This is the left half of a walking toy's chassis. It meets a right half at x = 0 (x outward, y rearward, z up from the floor, in mm).

Inside are two motors, 20.1 across x, 15.1 across y and 25 tall. They stand shaft down at y ±8.3 with their faces at z 81.8 and 6.1 bosses at both ends, and have solder tags on top at x ±6.6. Six axles, 2 x 22, cross the seam at (y, z) ±8.3, 68.3; ±13.9, 58.9; and ±13.9, 46.9. In that order, their gears reach x 3, 8.6 and 8.6 at the front, and 5.6, 2.4 and 2.4 at the rear, where a motor's pinion presses the top one outward. A 7 mm crank journal leaves at 0, 48.8, between its gear's shoulder at x 8.6 and a crank arm at 13.7.

Outside, legs bored 5.2 swing at y ±29.5, z 44.8, between x 17 and 28. A side plate starts at x 28, with 4.7 sockets there and at 0, 67.8. Three 2 mm tapping screws hold it, and their tips reach x 25.5. The chest locates on a 3.3 dowel along y at x 23, z 88, and on slots at z 95 to 97, front and rear. Its posts round the dowel end 2 apart and clamp what lies between them. The chest is open below, with its edge at z 80.2 and a tongue down to 64.5 front and rear; this part is its floor.

Each hip takes 17.5 N, acting as far out as x 43.5. We need 100,000 a year, for indoor use.

Every axle, pivot and journal runs along x, so a half parted at x = 0 forms them all in one pull of the mould. It is injection-moulded ABS with 1.5 mm walls. At 12 mm deep, it leaves 10.5 inside for half of the 20.1 mm motor.

The hip pins are moulded on, 5 mm thick and 11 long, and end in 4.6 mm spigots for the plate. If a pin took the outermost load alone, it would see 17.5 x 26.5 / 12.1 = 38 MPa, against about 40 for ABS. A third post at the top shares it.

Axle holes are blind and end 11.2 from the seam, so the two halves trap the pins without clips. The crank runs in a 7.2 bore, 4.5 long. A shelf with half-round seats holds the motors, and a 1 mm rib stands between them.

Five sleeves take screws, with heads seated 10 mm from the seam and sockets for the other half's dowels. A slotted fork straddles the chest dowel, and lugs enter the chest's slots.

CAD program (FreeCAD, mm):

```python
"""Left gear case. The solid's X is the brief's y (rearward), its Y the brief's z (up) and its Z the brief's x (outward from the seam); the origin is the same. The sizes below keep the brief's letters, in names such as CASE_X and HIP_Y and in their comments."""

import math

import FreeCAD as App
import Part
from FreeCAD import Vector

DRAFT, FINE_DRAFT, PIVOT_DRAFT = 1, 0.6, 0.55  # walls; bosses, bores and ribs; hip pins
SMALL_WALL = 1.5
PLAY = 0.2
THRUST_PLAY, LEAD_IN = 0.05, 0.3  # at a face that keeps a leg upright or a gear in mesh; chamfer of pins and bores
KEY_PLAY = 0.1
PILOT, CLEAR, HEAD_ROOM = 1.6, 2.3, 4.2  # holes for 2 mm tapping screws
BOSS_D, SLEEVE_D, DOWEL_D = 6.6, 5.5, 3.3  # round a counterbore; round a dowel; the end of a post that locates the other half
DEEP_SEAT = 10  # from the seam to the heads of the case screws
CHEST_N = 2.3
CHEST_SCREWS = [(18.5, 111), (23, 88)]
LUG_Z, LUG_T, LUG_W, LUG_Y = 95, 2, 6, 27.1  # two lugs locate the gear case in the chest, front and rear
FORK_AT, FORK_T, FORK_X, FORK_TOP = CHEST_SCREWS[1], 2, 26.5, 94.5  # the two lower chest screws clamp a fork on each side of the gear case
HIP_Y = 29.5
HIP_Z = 44.8
CRANK_RISE = 4
CRANK_Z = HIP_Z + CRANK_RISE
INNER_X = 22.5
HIP_PIN = 5
HUB_D = 8
HUB_LONG = 5.45
HIP_ROOM = HUB_LONG + THRUST_PLAY  # from the leg's seam to each shoulder of its hip pin: the leg has 0.2 of end play in all
TOP_POST = HIP_Z + 23
PLATE_HOLES = [(HIP_Y, HIP_Z), (0, TOP_POST), (-HIP_Y, HIP_Z)]
SPIGOT = 2
SPIGOT_D = 4.6
MID_IN = INNER_X + HIP_ROOM
JOURNAL = 7
CRANK_FACE = 13.7
CASE_X = 12
CASE_OUTLINE = [(11, 30.8), (21.5, 35), (25.2, 41), (26, 70), (26, 83), (23.8, 83), (23.8, 99), (17.5, 99), (17.5, 108.5)]  # one side: y, z
INNER_R = 0.005  # of the inner corners of the outline at the seam; the draft widens it
CASE_SCREWS = [(-20.2, 94.6), (20.2, 94.6), (-20, 69), (20, 69), (0, 34.4)]
CASE_NIBS = [(76, 2.4, 28.3), (82, 1.4, 28.6)]  # behind each tongue of the chest: z, height, y
BOWL_X, BOWL_Y, BOWL_FLARE = 28.3, 25.6, [(11, 67.5), (14, 73), (20, 75.3)]  # x, z
MODULE = 0.5
SMALL_TEETH = 12
SECOND_TEETH = 32
THIRD_TEETH = 36
OUTPUT_TEETH = 44
AXLE_D = 2
AXLE_L = 22
GEAR_HUB = 4.2
THIRD_DROP = 8
MOTOR_Y = 8.3
MOTOR_L = 25
MOTOR_BOSS = 6.1
MOTOR_SHAFT = 9
MOTOR_TAB = 6.6
GEAR_SPANS = {"crown": (-5.6, 3), "second": (-2.4, 8.6), "third": (-2.4, 8.6)}


def polar(radius, angle):
    return Vector(radius * math.cos(math.radians(angle)), radius * math.sin(math.radians(angle)), 0)


def centres(wheel):
    return MODULE * (SMALL_TEETH + wheel) / 2


OUTPUT_AT = Vector(0, CRANK_Z, 0)
THIRD_AT = OUTPUT_AT + polar(centres(OUTPUT_TEETH), 180 + THIRD_DROP)
SECOND_AT = THIRD_AT + polar(centres(THIRD_TEETH), 90)
CROWN_AT = Vector(-MOTOR_Y, SECOND_AT.y + math.sqrt(centres(SECOND_TEETH) ** 2 - (MOTOR_Y + SECOND_AT.x) ** 2), 0)
AXLES = {"crown": CROWN_AT, "second": SECOND_AT, "third": THIRD_AT}
MOTOR_Z = CROWN_AT.y + MOTOR_SHAFT + 4.5


def slope(angle):
    return math.tan(math.radians(angle))


def symmetric(side):
    """A closed outline from the points of its right side."""
    return [*side, *[(-x, y) for x, y in reversed(side)]]


def pin(at, d, tip, root, draft=FINE_DRAFT):
    """A round post or hole along Z at this place: d across at tip, and wider by the draft toward root."""
    long, base = abs(root - tip), Vector(at[0], at[1], min(tip, root))
    if draft:
        radii = [d / 2, d / 2 + long * slope(draft)]
        if tip > root:
            radii.reverse()
        post = Part.makeCone(radii[0], radii[1], long, base)
    else:
        post = Part.makeCylinder(d / 2, long, base)
    return post.rotated(base, Vector(0, 0, 1), math.degrees(math.atan2(0.8, 0.6)))  # keeps the seam off the axes


def bore(at, d, start, end):
    return pin(at, d, start, end, 0)


def cored(at, d, bottom, mouth):
    """A drafted hole that is d across at half its depth."""
    return pin(at, d - abs(mouth - bottom) * slope(FINE_DRAFT), bottom, mouth)


def lead_in(at, d, z, way, size=LEAD_IN):
    """A chamfer at the mouth of a bore that opens toward +Z (1) or -Z (-1)."""
    return pin(at, d - 0.2, z - way * (size + 0.1), z, 45)


def nose(at, d, z, way, size=LEAD_IN):
    """The chamfered end of a pin, which points toward +Z (1) or -Z (-1) and ends at this height."""
    return pin(at, d - 2 * size, z, z - way * size, 45)


def peg(at, d, tip, root, draft=0):
    """A pin with a chamfered tip."""
    way = math.copysign(1, tip - root)
    return pin(at, d, tip - way * LEAD_IN, root, draft).fuse(nose(at, d, tip, way))


def pivot_pin(at, d, tip, root):
    """A long pin, d across at a quarter of its length: the eyes along it have 0.15 to 0.3 of play."""
    return pin(at, d - 1.5 * abs(tip - root) * slope(PIVOT_DRAFT), tip, root, PIVOT_DRAFT)


def dowel_socket(at, mouth, deep):
    return [bore(at, DOWEL_D + PLAY, mouth, mouth + deep), lead_in(at, DOWEL_D + PLAY, mouth, -1)]


def rib(x0, x1, y0, y1, tip, root, draft=FINE_DRAFT):
    """A block along Z with these sizes at tip, wider by the draft toward root."""
    x0, x1 = sorted((x0, x1))
    y0, y1 = sorted((y0, y1))
    sections = []
    for z, grow in ((tip, 0), (root, abs(root - tip) * slope(draft))):
        corners = [
            Vector(x0 - grow, y0 - grow, z),
            Vector(x1 + grow, y0 - grow, z),
            Vector(x1 + grow, y1 + grow, z),
            Vector(x0 - grow, y1 + grow, z),
        ]
        sections.append(Part.makePolygon(corners + corners[:1]))
    return Part.makeLoft(sections, True, True)


def spline(points, start, end):
    """A smooth cubic through the points, one unit of parameter apart, with exactly these derivatives at its ends."""
    last = len(points) - 1
    ways = [start, *[Vector(0, 0, 0) for _ in range(last - 1)], end]
    for _ in range(50):  # settles the derivatives at the inner points
        for i in range(1, last):
            ways[i] = ((points[i + 1] - points[i - 1]) * 3 - ways[i - 1] - ways[i + 1]) * 0.25
    after = [p + w * (1 / 3) for p, w in zip(points, ways)]
    before = [p - w * (1 / 3) for p, w in zip(points, ways)]
    poles = [points[0], after[0], *[after[i] * 2 - before[i + 1] for i in range(1, last)], before[-1], points[-1]]
    curve = Part.BSplineCurve()
    curve.buildFromPolesMultsKnots(poles, [4] + [1] * (last - 1) + [4], [float(k) for k in range(last + 1)], False, 3)
    return curve.toShape()


def arch(wide, high, fullness, place):
    """Half a superellipse from +wide over high to -wide, leaning in for draft; place(u, v) puts it in space."""
    lean, count = slope(1.5) * high, 14
    turns = [k * math.pi / 400 for k in range(401)]
    rise = [math.sin(t) ** (2 / fullness) if 0 < k < 400 else 0 for k, t in enumerate(turns)]
    fine = [place((wide - lean * r * (1 - r * r)) * math.copysign(abs(math.cos(t)) ** (2 / fullness), math.cos(t)), high * r) for t, r in zip(turns, rise)]
    run = [0]
    for a, b in zip(fine, fine[1:]):
        run.append(run[-1] + (b - a).Length)
    points = [fine[0]]
    for k in range(1, count):
        s = run[-1] * k / count
        i = max(j for j, length in enumerate(run) if length <= s)
        points.append(fine[i] + (fine[i + 1] - fine[i]) * ((s - run[i]) / (run[i + 1] - run[i])))
    points.append(fine[-1])
    start, end = [(place(-lean, way * high) - place(0, 0)).normalize() * (run[-1] / count) for way in (1, -1)]
    return spline(points, start, end)


def half_section(wide, high, fullness, place):
    return Part.Wire([arch(wide, high, fullness, place), Part.makeLine(place(-wide, 0), place(wide, 0))])


def case_section(inset, taper, z):
    """The outline of the case at this height. Each side moves in by inset and taper; the taper rounds the inner corners."""
    points = [Vector(x, y, z) for x, y in symmetric(CASE_OUTLINE)]
    corners = []
    for before, at, after in zip(points[-1:] + points[:-1], points, points[1:] + points[:1]):
        a, b = (at - before).normalize(), (after - at).normalize()
        turn = a.cross(b).z
        if turn > 0:
            corners.append([at + (b - a) * ((inset + taper) / turn)])
        else:
            centre = at + (b - a) * ((inset - INNER_R) / turn)
            ways = [Vector(-a.y, a.x, 0), Vector(-a.y - b.y, a.x + b.x, 0).normalize(), Vector(-b.y, b.x, 0)]
            corners.append([centre + way * (taper + INNER_R) for way in ways])
    edges = []
    for corner, following in zip(corners, corners[1:] + corners[:1]):
        if len(corner) == 3:
            edges.append(Part.Arc(*corner).toShape())
        edges.append(Part.makeLine(corner[-1], following[0]))
    return Part.Wire(edges)


def case_tray(inset):
    high = CASE_X - inset
    tray = Part.makeLoft([case_section(inset, 0, 0), case_section(inset, high * slope(DRAFT), high)], True, True)
    return tray.makeFillet(0.5 if inset else 1, [e for e in tray.Edges if e.CenterOfMass.z > high - 0.01])


def case_bowl(inset):
    """The flare that closes the underside of the chest; its lid is the motors' shelf."""
    top, under = MOTOR_Z - inset, [(x - inset * 0.7, z + inset * 0.9) for x, z in BOWL_FLARE]
    flare = Part.Arc(*[Vector(-BOWL_X, z, x) for x, z in under]).toShape()
    rest = [under[-1], (BOWL_X + 1, under[-1][1] + 0.4), (BOWL_X + 1, top - 0.4), (6, top - 0.1), (6, under[0][1]), under[0]]
    outline = Part.Wire([flare, *Part.makePolygon([Vector(-BOWL_X, z, x) for x, z in rest]).Edges])
    side = Part.Face(outline).extrude(Vector(2 * BOWL_X, 0, 0))
    plan = Part.Face(half_section(BOWL_Y - inset, BOWL_X - inset, CHEST_N + 0.2, lambda u, v: Vector(u, 60, v)))
    return plan.extrude(Vector(0, 25, 0)).common(side)


def case_fork():
    """A web on the bowl's lid. The dowel of a chest post lies in its slot, and the chest's posts clamp it from front and rear."""
    x, z = FORK_AT
    half, slot = FORK_T / 2 - (FORK_X - x) * slope(FINE_DRAFT), (DOWEL_D + KEY_PLAY) / 2
    fork = rib(-half, half, MOTOR_Z - 1, FORK_TOP, FORK_X, CASE_X - 0.5)
    left, right = Vector(-FORK_T, z - slot, x), Vector(-FORK_T, z + slot, x)
    up = Vector(0, 0, FORK_X + 1 - x)
    end = Part.Arc(left, Vector(-FORK_T, z, x - slot), right).toShape()
    outline = Part.Wire([end, *Part.makePolygon([right, right + up, left + up, left]).Edges])
    return fork.cut(Part.Face(outline).extrude(Vector(2 * FORK_T, 0, 0)))


def case_half():
    floor, shelf = CASE_X - SMALL_WALL, MOTOR_Z - SMALL_WALL
    room = case_tray(SMALL_WALL)
    room = room.cut(rib(-30, 30, shelf + 0.2, MOTOR_Z - 0.15, 0, CASE_X))
    room = room.cut(rib(-0.5, 0.5, MOTOR_Z - 1, 111, 0, CASE_X))  # between the motors
    room = room.fuse(case_bowl(SMALL_WALL))

    case = case_tray(0).fuse(case_bowl(0))
    for side in (1, -1):
        case = case.fuse(rib(side * 23, side * LUG_Y, LUG_Z, LUG_Z + LUG_T, LUG_W, 0))
        case = case.fuse([rib(side * 25, side * y, z - high / 2, z + high / 2, 3, 0) for z, high, y in CASE_NIBS])
        case = case.fuse(rib(side * 24, side * HIP_Y, HIP_Z - 3.3, HIP_Z + 3.3, CASE_X - 1.5, 0))
    case = case.fuse(rib(-0.6, 0.6, CRANK_Z, TOP_POST, CASE_X + 1, CASE_X - 0.5))
    case = case.fuse(case_fork())
    for hole in PLATE_HOLES:  # posts for the hips and for the top of the side plates
        case = case.fuse(pin(hole, HUB_D - 0.4, *((INNER_X - HIP_ROOM, 0) if hole[0] else (MID_IN, CASE_X - 0.5))))
        if hole[0]:
            case = case.fuse(pivot_pin(hole, HIP_PIN, MID_IN, INNER_X - HIP_ROOM))
        case = case.fuse(peg(hole, SPIGOT_D, MID_IN + SPIGOT, MID_IN, DRAFT))
    case = case.cut(room)

    case = case.fuse([rib(y - math.copysign(2, y), y + math.copysign(2.6, y), z, z + 3.3, 0, floor + 0.5) for y, z in CASE_SCREWS[:2]])
    for hole in PLATE_HOLES:
        case = case.cut(pin(hole, 4.4, *((INNER_X - HUB_LONG - 1.8, 0) if hole[0] else (MID_IN - 5.5, floor - 1))))
        case = case.cut(cored(hole, CLEAR, MID_IN - 4, CASE_X))
        case = case.cut(cored(hole, PILOT, MID_IN - 4, MID_IN + SPIGOT))
    case = case.fuse(pin(OUTPUT_AT, JOURNAL + 3, CRANK_FACE - 0.4, CASE_X - 0.5))
    case = case.fuse(pin(OUTPUT_AT, JOURNAL + 3, floor - 1.7, floor + 0.5))
    case = case.cut(bore(OUTPUT_AT, JOURNAL + PLAY, 5, CRANK_FACE))
    case = case.cut(lead_in(OUTPUT_AT, JOURNAL + PLAY, floor - 1.7, -1))
    for name, at in AXLES.items():  # this side's train, and the far ends of the other's
        behind = THRUST_PLAY if name == "crown" else PLAY  # the pinion presses the crown gear back on this boss, which sets the depth of mesh
        for x, end in ((at.x, GEAR_SPANS[name][1] + PLAY), (-at.x, behind - GEAR_SPANS[name][0])):
            axle = (x, at.y)
            case = case.fuse(pin(axle, GEAR_HUB + 0.1, end, floor + 0.5))
            case = case.fuse(pin(axle, GEAR_HUB + 0.6, CASE_X + 0.4, CASE_X - 0.5))
            case = case.cut(pin(axle, AXLE_D + 0.05, AXLE_L / 2 + PLAY, end - 0.1))
            case = case.cut(lead_in(axle, AXLE_D + 0.15, end, -1))
    for screw in CASE_SCREWS:
        case = case.fuse(pin(screw, SLEEVE_D, 0, floor + 0.5))
        case = case.fuse(pin(screw, BOSS_D, DEEP_SEAT - 1.4, CASE_X - 0.2))
        case = case.cut(bore(screw, HEAD_ROOM, DEEP_SEAT, CASE_X + 4))
        case = case.cut(pin(screw, CLEAR, DEEP_SEAT + 0.1, 0))
        for socket in dowel_socket(screw, 0, 1.2):
            case = case.cut(socket)
    for y in (MOTOR_Y, -MOTOR_Y):  # seats for the motor's two bearings; the upper one passes its tags
        base, up = Vector(y, shelf - 0.5, 0), Vector(0, 1, 0)
        case = case.cut(Part.makeCylinder(MOTOR_BOSS / 2 + 0.05, 3, base, up).rotated(base, up, 90))
        case = case.cut(rib(y - MOTOR_BOSS / 2, y + MOTOR_BOSS / 2, MOTOR_Z + MOTOR_L - 1, 111, MOTOR_TAB + 1.5, -1))
    return case.removeSplitter()


result = case_half()
Part.show(result)
```
